Inside a drone's left outer wing, something must keep the thin upper skin from buckling and pass its lift to the spar.

Datum: x from the aircraft's centreline, y aft, z up from the chord plane.

- The wing is a four-digit section, 11.5% thick, 2.5% camber. Nose and chord: y = 5 and 220 mm at x = 436; y = 17 and 160 mm at x = 1,130. The skin is 0.9 mm thick.
- Spar at y = 65, z = 4.5: 15.875 mm to x = 880, then 12.7 mm.
- A matching lower half meets it at z = 4.5, from x = 500 outward.
- Ribs end at x = 442.3 and begin at x = 1,115.9.
- Keep clear: servo frame, x = 546–630, aft of y = 98; switch of 14 mm at (1,070, 98); probe block, x = 994–1,038, back to y = 39; plug 14 mm wide at y = 127, reaching x = 450 and z = 8, and its leads; head of the wing pin, 9 mm across at y = 155 and z = 4, reaching x = 444.3.
- A hinge strip's front lies 49.3 mm ahead of the trailing edge.
- Gust load on the panel: 250 N. 150 a year.

The load is large in total but small per area: 250 N over about 0.13 m² is 2 kPa. Light rigid foam carries that, and it backs the skin's broad panels, which ribs alone would not. It is routed from board on both sides, with no mould.

The flat face lies at z = 4.6, leaving half of a 0.2 mm glue line to the lower half. The curved face stays 0.15 mm under the skin for adhesive. Square channels take the upper half of each spar, stepping from 16.1 to 12.9 mm wide where the spar gets thinner. About 0.9 mm of foam remains above them at the thinnest place, near x = 880.

The core runs from x = 445 to 1,115.7. Its front edge slants from y = 27 to 43, which clears the probe block; the tightly curved nose of the skin is stiff by itself. A bay open to the rear clears the servo frame, an 18 mm hole clears the switch, and a channel 18 mm wide and 5 mm deep takes the plug and its leads.

The part in CadQuery (millimetres):

```python
"""Left outer upper core."""

import math
import cadquery as cq

BOND = 0.2  # adhesive line
BUTT = 0.08  # half the gap between upper and lower skin at the wing's edges
PLATE = 2
JOINT_X = 436
TIP_X = 1130
ROOT_EDGE_Y, TIP_EDGE_Y = 5, 17
ROOT_CHORD, TIP_CHORD = 220, 160
WING_FOIL = (0.115, 0.025)  # thickness and camber, as shares of the chord
SKIN = 0.9
RIB_GAP = SKIN + 0.15
SPAR_Y = 65
SPAR_Z = 4.5
OUTER_SPAR = (15.875, 1.5)
TIP_SPAR = (12.7, 0.9)
OUTER_SPAR_X = (286, 880)
TIP_SPIGOT = 12
OUTER_CORE_Y = (27, 43)
OUTER_CORE_X = 445
LEAD_GROOVE = (9, 5)
ARMING_AT, ARMING_SWITCH = (1070, 98), (14, 13)  # over 400 from the nearest blade
WING_PLUG_Y = 127
WING_PLUG = (14, 14, 8, 8)
FLAP_CHORD = 40
FLAP_GAP = 7
AILERON_BAY = ((560, 616), (104, 158))
BAY_END = 14
BAY_BAR = 6


def between(a, b, share):
    return a + (b - a) * share


def foil_point(share, chord, foil, side):
    """A point of a four-digit aerofoil with a blunt trailing edge; side is 1 above and -1 below."""
    thickness, camber = foil
    half = 5 * thickness * chord * (0.2969 * share ** 0.5 - 0.126 * share - 0.3516 * share ** 2 + 0.2843 * share ** 3 - 0.1036 * share ** 4)
    arch = (0.8 * share - share ** 2) / 0.16 if share < 0.4 else (0.2 + 0.8 * share - share ** 2) / 0.36
    return cq.Vector(share * chord, camber * chord * arch + side * (half + share * SKIN + BUTT), 0)


def foil_line(edge_y, chord, foil, side, wall=0, end=1):
    """One side of an aerofoil from its nose aft, as (y, z), moved inward by a wall."""
    points = []
    for k in range(25):
        share = end * (1 - math.cos(math.pi * k / 24)) / 2
        if k:
            run = (foil_point(share + 1e-4, chord, foil, side) - foil_point(max(share - 1e-4, 0), chord, foil, side)).normalized()
        else:
            run = cq.Vector(0, side, 0)
        inward = cq.Vector(0, -side, 0) if k == 24 else cq.Vector(run.y, -run.x, 0) * side
        points.append(foil_point(share, chord, foil, side) + inward * wall + cq.Vector(edge_y, 0, 0))
    return points


def wing_station(x):
    """Leading edge, chord and aerofoil of the wing."""
    share = max(x - JOINT_X, 0) / (TIP_X - JOINT_X)
    return between(ROOT_EDGE_Y, TIP_EDGE_Y, share), between(ROOT_CHORD, TIP_CHORD, share), WING_FOIL


def rib_wire(x):
    """The outline of the room between two skins."""
    upper, lower = (foil_line(*wing_station(x), side, RIB_GAP, 0.9) for side in (1, -1))
    outline = [cq.Vector(x, p.x, p.y) for p in [*upper[:0:-1], (upper[0] + lower[0]) * 0.5, *lower[1:]]]
    return cq.Wire.assembleEdges([cq.Edge.makeSpline(outline), cq.Edge.makeLine(outline[-1], outline[0])])


def hinge_y(station):
    return station[0] + station[1] - FLAP_CHORD


TIP_RIB_X = TIP_X - TIP_SPIGOT - (PLATE + BOND) / 2


def wing_room(ends):
    """The room between two skins."""
    return cq.Workplane(obj=cq.Solid.makeLoft([rib_wire(x) for x in ends], True))


def lane(y, width):
    return y - width / 2, y + width / 2


CORE_CORNER_R, RUN_OUT = 3.2, 8
STRIP_Y = -FLAP_GAP - 0.3 - PLATE / 2


def rounded_block(x, y, low, high, more=0):
    """A block between x and y limits with rounded upright edges."""
    return (
        cq.Workplane("XY", origin=(sum(x) / 2, sum(y) / 2, low))
        .box(x[1] - x[0] + 2 * more, y[1] - y[0] + 2 * more, high - low, centered=(True, True, False))
        .edges("|Z")
        .fillet(CORE_CORNER_R)
    )


def make_left_outer_upper_core():
    """The upper half of a foam core. Bonded to skin and spars, it keeps the skin from buckling and hands its lift to the spars.
    Its flat face lies on the main spar's axis, with channels (x limits, y limits, depth) for spars and leads."""
    flat = SPAR_Z + BOND / 2
    ends = (OUTER_CORE_X, TIP_RIB_X - PLATE / 2 - BOND)
    start, (bay_x, bay_y) = ends[0] - RUN_OUT, AILERON_BAY
    rear = [(x, hinge_y(wing_station(x)) + STRIP_Y - PLATE) for x in ends]

    outline = (
        cq.Workplane("XY", origin=(0, 0, flat))
        .polyline([*zip(ends, OUTER_CORE_Y), *rear[::-1]])
        .close()
        .extrude(30)
    )
    bay = rounded_block((bay_x[0] - BAY_END, bay_x[1] + BAY_END), (bay_y[0] - BAY_BAR, ROOT_CHORD), flat - 1, flat + 31, 1.2)
    arming = cq.Workplane("XY", origin=(*ARMING_AT, flat - 1)).circle(ARMING_SWITCH[0] / 2 + 2).extrude(32)
    half = wing_room((ends[0] - 1, ends[1] + 1)).intersect(outline).cut(bay).cut(arming)

    channels = [
        ((start, OUTER_SPAR_X[1] + RUN_OUT / 2), lane(SPAR_Y, OUTER_SPAR[0] + BOND), OUTER_SPAR[0] / 2),
        ((OUTER_SPAR_X[1] - RUN_OUT, ends[1] + RUN_OUT), lane(SPAR_Y, TIP_SPAR[0] + BOND), TIP_SPAR[0] / 2),
        ((start, ends[0] + 4 * RUN_OUT), lane(WING_PLUG_Y, WING_PLUG[1] + 4), LEAD_GROOVE[1]),
    ]
    for x, y, depth in channels:
        half = half.cut(rounded_block(x, y, flat - 1, flat + depth))
    return half


result = make_left_outer_upper_core()
```
